- Catches potted balls below a pool table's bed until a hand lifts them out.
- At least five balls, 57.15 mm across and up to 170 g each, wholly below the bed.
- Datum: pocket centre on the underside of the cloth-covered bed board; the bed surface is 42 mm above.
- The board, 15 mm plywood, exists only on the table side of the pocket, over about 180 degrees at the corners and 220 at the sides. The cloth's edge there must be held down over the middle 160 degrees.
- A rubber liner of 70 mm outside radius hangs 10 mm below the datum and must pass inside.
- Room: 90 mm radius toward the frame, 74 mm toward the table's outer side.
- Fitted last, from below, with hand tools.
- One design for all six pockets: 1,800 a year.
- Spilt drinks must not collect in it.

Three balls side by side need a circle of 61.6 mm radius. The cup is 70.5 mm inside at the rim, to clear the liner's tail, by 0.2 mm at the tail's end. In that width a second layer of three sinks between the first. Six balls fill the 97.5 mm inside depth just to the rim, 42 mm below the bed.

With 1,800 identical cups a year, an injection mould pays. HDPE is tough and takes the knocks of falling balls. The wall is an even 2.5 mm with 1.5 degrees of draft, and the floor corner is rounded to 15 mm outside.

A full rim flange would not fit on the outer side, where there is only 74 mm. The flange therefore covers 160 degrees on the table side, 88 mm in radius and 3 mm thick. Three screws at 81 mm radius hold it up, and it clamps the cloth round the drop. A 10 mm hole drains the floor.

The part in FreeCAD (millimetres):

```python
"""Pocket cup. It hangs by its flange under the backer, and fits all six pockets."""

from math import cos, radians, sin, tan

import FreeCAD as App
import Part
from FreeCAD import Vector

CUP_R, CUP_WALL, CUP_DEPTH, CUP_DRAFT, CUP_FLOOR_R, DRAIN_D = 73, 2.5, 100, 1.5, 15, 10  # six balls lie in two layers
FLANGE_R, FLANGE_T, FLANGE_WRAP = 88, 3, 160  # it clamps the bed cloth round the drop
CUP_SCREW_R, CUP_SCREW_ANGLE = 81, 70
CUP_CLEAR = 5
CUP_SCREWS = [
    (CUP_SCREW_R * sin(radians(i * CUP_SCREW_ANGLE)), -CUP_SCREW_R * cos(radians(i * CUP_SCREW_ANGLE)))
    for i in (-1, 0, 1)
]


def cup_body(inset):
    """The cup's tapered outside, or with the wall as inset its inside; z = 0 is the rim."""
    r, depth = CUP_R - inset, CUP_DEPTH - inset
    body = Part.makeCone(r - depth * tan(radians(CUP_DRAFT)), r, depth, Vector(0, 0, -depth))
    floor_edges = [e for e in body.Edges if e.BoundBox.ZMax < -depth / 2]
    return body.makeFillet(CUP_FLOOR_R - inset, floor_edges)


def hole(x, y, d):
    """A drill of diameter d, through the whole depth of the cup."""
    return Part.makeCylinder(d / 2, CUP_DEPTH + 2, Vector(x, y, -CUP_DEPTH - 1))


half = radians(FLANGE_WRAP / 2)
centre = Vector(0, 0, 0)
left = Vector(-FLANGE_R * sin(half), -FLANGE_R * cos(half), 0)
right = Vector(FLANGE_R * sin(half), -FLANGE_R * cos(half), 0)
outline = Part.Wire([
    Part.LineSegment(centre, left).toShape(),
    Part.Arc(left, Vector(0, -FLANGE_R, 0), right).toShape(),
    Part.LineSegment(right, centre).toShape(),
])
flange = Part.Face(outline).extrude(Vector(0, 0, -FLANGE_T))
corners = [
    e for e in flange.Edges
    if e.BoundBox.ZLength > FLANGE_T / 2 and e.CenterOfMass.y < left.y / 2
]
flange = flange.makeFillet(CUP_CLEAR, corners)

cup = flange.fuse(cup_body(0)).cut(cup_body(CUP_WALL))
cup = cup.cut(hole(0, 0, DRAIN_D))
for x, y in CUP_SCREWS:
    cup = cup.cut(hole(x, y, CUP_CLEAR))

result = cup.removeSplitter()
Part.show(result)
```
